The cover closes the underside of a bench-top water bath and carries its four feet. Datum: centre of its underside; x right, y back, z up, in mm.

The side walls' bottom flanges rest on it at z 2, from x ±158 outward; the walls' bends begin at ±173.5. They hold M5 nuts at (±166, ±75). Front and rear sills end at y ±117. Two front posts at x ±148 reach back over the cover's front edge from z 14 upward.

Each foot screws into an M8 rivet nut, 11.1 mm across when set, with a 15 mm head, at (±141, ±101). On an uneven bench two diagonal feet carry 127 N each.

Cooling air enters here. No opening may pass a 12 mm finger. Expect steam and wet benches. We build 1,000 a year.

The feet decide the thickness. From the edge of a rivet nut's head to the cover's edge is 25 mm, so a 40 mm band sees 127 × 25 / (40 × 2² / 6) = 119 N/mm² in 2 mm sheet. In 1 mm it would be 476, beyond the yield of 304 at about 210. The cover is 2 mm 304, laser cut, folded and polished.

Front and rear edges fold up into 12 mm lips, which stiffen the sheet close to the feet. The lips stand 1 mm inside the sills, pass 2 mm under the posts and stop 1 mm short of the side flanges. Between them the flat plate runs out under those flanges to x ±173.5, where the screws are.

Ten slots of 70 × 3 mm let air in. The screw holes are 6.5 mm, to take up the scatter of the folded walls.

The part in OpenSCAD (millimetres):

```openscad
// Bottom cover.

$fn = 96;
eps = 0.01;

T = 1;
BEND_R = 1.5;
OUT_R = BEND_R + T;
WIDE_HOLE = 6.5; // under an M5 head, takes up the scatter of the folded walls
WIDTH = 355;
SKIRT_PLAY = 0.5;
BODY_X = WIDTH / 2 - T - SKIRT_PLAY;
FLANGE = 18;
FOOT_X = 141;
FOOT_Y = 101;
RIVET_NUT_D = 11.1;
// thicker, as it carries the feet
COVER_T = 2;
COVER_Y = 116;
COVER_LIP = 12;
COVER_SCREW_IN = 10;
COVER_SCREW_Y = 75;
VENT_L = 70;
VENT_W = 3;
VENT_PITCH = 50;
VENT_COLUMNS = 5;
VENT_ROW_PITCH = 120;

fold_length = 2 * (BODY_X - FLANGE - T);

// Section across the folds, with its two lower corners rounded
module fold_section(half_width, r) {
    hull() {
        for (side = [-1, 1])
            translate([side * (half_width - r), r])
                circle(r);
        translate([-half_width, r])
            square([2 * half_width, COVER_LIP - r]);
    }
}

// Slotted, with its long edges folded up
module folded() {
    rotate([90, 0, 90])
        linear_extrude(fold_length, center = true)
            difference() {
                fold_section(COVER_Y, 2 * COVER_T);
                translate([0, COVER_T])
                    fold_section(COVER_Y - COVER_T, COVER_T);
            }
}

module plate() {
    linear_extrude(COVER_T)
        offset(r = 3)
            offset(delta = -3)
                square([2 * (BODY_X - OUT_R), 2 * (COVER_Y - 3 * COVER_T)], center = true);
}

module vent() {
    hull()
        for (end = [-1, 1])
            translate([0, end * (VENT_L - VENT_W) / 2])
                circle(d = VENT_W);
}

module openings() {
    translate([0, 0, -eps])
        linear_extrude(COVER_T + 2 * eps)
            for (sy = [-1, 1]) {
                for (i = [0 : VENT_COLUMNS - 1])
                    translate([(i - (VENT_COLUMNS - 1) / 2) * VENT_PITCH, sy * VENT_ROW_PITCH / 2])
                        vent();
                for (sx = [-1, 1]) {
                    translate([sx * FOOT_X, sy * FOOT_Y])
                        circle(d = RIVET_NUT_D);
                    translate([sx * (BODY_X - COVER_SCREW_IN), sy * COVER_SCREW_Y])
                        circle(d = WIDE_HOLE);
                }
            }
}

difference() {
    union() {
        folded();
        plate();
    }
    openings();
}
```
